A rubber bellows covers the upper end of a robot's shaft. Its top is fixed to a round cap, and a bearing between cap and shaft keeps the bellows from twisting. Needed: the part under the cap that holds this bearing and clamps the bellows.

- Datum: the cap's flat underside
- Cap: Ø23.5 hole; four M3 screws on Ø39, reaching 8 mm below the datum
- Bearing 6803: Ø26 outside, 5 mm wide, top face on the datum; outer ring from Ø20.1
- Bellows: 1.5 mm rubber flange with a Ø30.5 hole, to be squeezed to 1.3 mm against the cap
- The bellows' folds leave Ø50 free inside
- The shaft is Ø20 and turns at up to 333 rpm
- 800 a year, dry indoor use

Everything here is round and concentric, so the holder is turned from 6061 bar and left bare.

A spigot of Ø30 goes through the bellows' hole and stands 1.3 mm above the shoulder round it. When the spigot meets the cap, the 1.5 mm rubber is squeezed by 13% and no further, however hard the screws are pulled.

The bearing sits in a Ø26 pocket, 5 mm deep. The floor below is open to Ø23.5, the same as the cap's hole, so both grip the outer ring alone, on a ledge 1.25 mm wide. The hole also clears the turning shaft by 1.75 mm.

The outside is Ø48, to fit within the folds. The four M3 threads on Ø39 then have 3 mm of metal outside them. With 12 mm of height the threads run right through, and the screws catch 6.7 mm.

CAD program (FreeCAD, mm):

```python
"""Bearing holder."""

import math
import FreeCAD as App
import Part
from FreeCAD import Vector

LEAD_IN = 0.5


def circle_of(d, count, start=0):
    return [(d / 2 * math.cos(a), d / 2 * math.sin(a)) for a in (math.radians(start + k * 360 / count) for k in range(count))]


CAP_BEARING = (17, 26, 5, 19.9)  # 6803
CAP_HOLE = 23.5
CAP_SCREWS = circle_of(39, 4, 45)
HOLDER_D, HOLDER_H, HOLDER_SPIGOT = 48, 12, 30
LIP_SQUEEZED = 1.3


def bore(shape, spots, z, d, depth):
    """Holes from the level z; a positive depth goes down, a negative one up."""
    base = z - max(depth, 0)
    return shape.cut([Part.makeCylinder(d / 2, abs(depth), Vector(x, y, base)) for x, y in spots])


def half_section(corners):
    """The face of a round piece from its corners (diameter, z), or (diameter, z, chamfer)."""
    points = [Vector(d / 2, 0, z) for d, z in chamfered(corners)]
    return Part.Face(Part.makePolygon(points + points[:1]))


def chamfered(corners):
    out = []
    for k, (d, z, *size) in enumerate(corners):
        for other in (corners[k - 1], corners[(k + 1) % len(corners)]) if size else ():
            share = size[0] / math.hypot((other[0] - d) / 2, other[1] - z)
            out.append((d + (other[0] - d) * share, z + (other[1] - z) * share))
        out += [] if size else [(d, z)]
    return out


HOLDER_SECTION = [
    (CAP_HOLE, -HOLDER_H, LEAD_IN), (HOLDER_D, -HOLDER_H, 1), (HOLDER_D, -LIP_SQUEEZED, LEAD_IN), (HOLDER_SPIGOT, -LIP_SQUEEZED), (HOLDER_SPIGOT, 0, 0.3),
    (CAP_BEARING[1], 0, 0.3), (CAP_BEARING[1], -CAP_BEARING[2]), (CAP_HOLE, -CAP_BEARING[2])]

holder = half_section(HOLDER_SECTION).revolve(Vector(0, 0, 0), Vector(0, 0, 1), 360)
holder = bore(holder, CAP_SCREWS, 0, 3, HOLDER_H)

result = holder
Part.show(result)
```
